A cargo bed hangs on two threaded bosses, one outside each wall of a sealed sheet-metal hull. The walls are only 1.5 mm thick and can't carry the bosses alone. Design the member that joins the two across the inside.

Measure from the hull's centre line and the bosses' common axis. The walls' inner faces are 268.5 mm to each side. Each has a 22.5 mm hole on the axis, which gives the tip of the bed's bolt some room. Water that comes in along the bolt must not reach the hull. The bed's posts stand 313.5 mm from the centre line, and each pushes down with up to 1.9 kN in jolts. Stay within 25 mm of the axis, above, below, ahead and behind.

One goes into each vehicle, 100 a year.

Each post loads its boss 45 mm outside the wall's inner face, so the tie sees 1.9 kN x 45 mm = 86 Nm, the same along its whole length when both sides are loaded.

I use a 40 x 40 x 1.5 mm square tube. Its section modulus is about 2,750 mm³, which gives 31 MPa, so mild steel is enough. The size comes from the holes: a 40 mm square covers the 22.5 mm opening with almost 9 mm to spare on each side, room for a seal weld all round. The hollow tube then closes off the hole, and any water stays inside it.

It is sawn square to 537 mm, the distance between the walls, and has no holes of its own. It is painted with the hull.

The model, in CadQuery:

```python
"""Rear tie."""

"""A length of square tube along z, sawn square at both ends. z = 0 is one wall's inner face, so the hull's centre line lies at z = 268.5; the bosses' axis is x = y = 0."""

import cadquery as cq

POST_TUBE = {"type": "box", "w": 40, "h": 40, "wall": 1.5, "r": 3}
HULL_X = 270
SIDE_T = 1.5
INSIDE_X = HULL_X - SIDE_T
section = POST_TUBE
length = 2 * INSIDE_X

w, h, wall, r = section["w"], section["h"], section["wall"], section["r"]

bore = (
    cq.Workplane("XY")
    .rect(w - 2 * wall, h - 2 * wall)
    .extrude(length)
    .edges("|Z")
    .fillet(r - wall)
)

result = (
    cq.Workplane("XY")
    .rect(w, h)
    .extrude(length)
    .edges("|Z")
    .fillet(r)
    .cut(bore)
)
```
